- Closes the left side of a bench instrument's cabinet, 365 deep.
- Datum: x inward from the outer side plane, y back from the front plane, z up from the base plate's underside. The cabinet's top is at z = 756.
- Frame: faces at y = 1.5 and 363.5, with M4 threads at x = 13: front z = 268 and 705, rear z = 66 and 705.
- Top, front and rear panels end at x = 23.15. Below z = 258 the front one ends at x = 36. Beside each hinge a tab of it, 61 high, runs on to x = 17.
- Base plate: 6 thick, from x = 2 and y = 363, runs on forward through the front plane.
- Two door hinges, 60 high, centred on z = 382 and 663, lie directly on the frame from the side to x = 15.5.
- A 4 mm door pin enters the front at x = 23.5, z = 522.
- Seen from all sides, and wiped with cleaners.
- 400 a year.

The frame stands 1.5 mm behind the front and rear planes, so 1.5 mm sheet brings the outside flush. It is laser-cut, bent, welded at its two upper corners and powder coated; no tool is needed for 400 pieces.

The side turns into the top with a 12 mm inside radius, which leaves no sharp edge at hand height. Tongues on the front and rear flanges close the ends of that curve. If the curved sheet stopped where the bends begin, 3 mm short of the front and rear planes, a 1.5 mm slit would stay open behind each 1.5 mm tongue, where cleaner can run in; and tongues that ended 3 mm inside the side plane would widen it to 2.1 mm at the foot of the curve. So in the blank the curved sheet runs on to the tongues' inner faces, and the tongues reach out to the inside of the curve, where the two meet edge to edge. The open corner between them is filled with weld over a copper backing, down to the bend below, and ground to that bend's 3 mm outside radius before the piece is coated. The program draws it ground; 0.9 mm of metal is left where it is thinnest. The flanges are 22.85 mm wide, so a 0.3 mm seam stays to the next panels. Low on the front the flange widens to 35.5 mm, where the neighbour ends earlier.

The front flange begins at z = 7, since lower down it would hit the base plate. Two 62 mm notches let the hinges sit on the frame rather than on thin sheet. The door pin falls on the seam, so part of its 8 mm hole is cut here. The front screws are countersunk, because the doors close over them.

The part in FreeCAD (millimetres):

```python
"""Left cheek.

x runs from the cabinet's middle, so the outer side plane is x = -370; the base plate's underside is z = 54.
"""

import FreeCAD as App
import Part
from FreeCAD import Vector

HALF, DEPTH, HEIGHT = 370, 365, 810
SKIN = 1.5
SEAM = 0.3
CHEEK_X = 347
CHEEK_R = 12
BASE_Z, FLOOR = 54, 60
COVER_SCREW_Z = (322, 759)
CHEEK_SCREW_X = 357
REAR_CHEEK_Z = (120, 759)
HINGE_Z = (436, 717)
DOOR_PIN = (346.5, 576)
CLEAR = {3: 3.4, 4: 4.5}
Y = Vector(0, 1, 0)


def near(a, b):
    return abs(a - b) < 0.001


def block(x0, x1, y0, y1, z0, z1):
    return Part.makeBox(x1 - x0, y1 - y0, z1 - z0, Vector(x0, y0, z0))


def rounded(solid, radius, where):
    """The solid with a fillet on the edges whose centres satisfy where."""
    return solid.makeFillet(radius, [e for e in solid.Edges if where(e.CenterOfMass)])


def countersunk(x, z):
    """Seat for the undercut countersunk M4 screw."""
    head = Part.makeCone(7.6 / 2, 5.6 / 2, 1, Vector(x, 0, z), Y)
    return head.fuse(Part.makeCylinder(5.6 / 2, 4, Vector(x, 1, z), Y))


t, edge, crown = SKIN, CHEEK_X + SEAM / 2, HEIGHT - CHEEK_R - SKIN

# the curve into the top, its ends closed by the tongues; their welds are ground to the bends' outside radius
cap = rounded(block(edge, HALF, 0, DEPTH, crown - 2, HEIGHT), CHEEK_R + t,
              lambda c: near(c.x, HALF) and near(c.z, HEIGHT))
for end in (0, DEPTH):
    cap = rounded(cap, 2 * t, lambda c: near(c.y, end) and c.x > edge + 0.1 and c.z > crown - 1.9)
hollow = rounded(block(edge - 1, HALF - t, t, DEPTH - t, crown - 3, HEIGHT - t), CHEEK_R,
                 lambda c: near(c.x, HALF - t) and near(c.z, HEIGHT - t))
cap = cap.cut(hollow)

# the side with its front and rear flanges
sheet = rounded(block(edge, HALF, 0, DEPTH, BASE_Z, crown - 2), 2 * t,
                lambda c: near(c.x, HALF) and (near(c.y, 0) or near(c.y, DEPTH)) and c.z < crown - 3 and c.z > BASE_Z + 1)
inside = rounded(block(edge - 1, HALF - t, t, DEPTH - t, BASE_Z - 1, crown - 1), t,
                 lambda c: near(c.x, HALF - t) and (near(c.y, t) or near(c.y, DEPTH - t)))
sheet = sheet.cut(inside)
panel = cap.fuse(sheet).removeSplitter()

panel = panel.cut(block(edge - 1, HALF + 1, -1, 2 * t, 0, FLOOR + 1))
panel = panel.fuse(block(334.5, edge + 1, 0, t, FLOOR + 1, 311.5)).removeSplitter()
for z in HINGE_Z:
    panel = panel.cut(block(edge - 1, HALF + 1, -1, 2 * t + 1.5, z - 31, z + 31))
panel = panel.cut(Part.makeCylinder(8 / 2, t, Vector(DOOR_PIN[0], 0, DOOR_PIN[1]), Y))
for z in COVER_SCREW_Z:
    panel = panel.cut(countersunk(CHEEK_SCREW_X, z))
for z in REAR_CHEEK_Z:
    panel = panel.cut(Part.makeCylinder(CLEAR[4] / 2, t, Vector(CHEEK_SCREW_X, DEPTH - t, z), Y))

# drawn as the right-hand piece; the left is its mirror image
result = panel.removeSplitter().mirror(Vector(0, 0, 0), Vector(1, 0, 0))
Part.show(result)
```
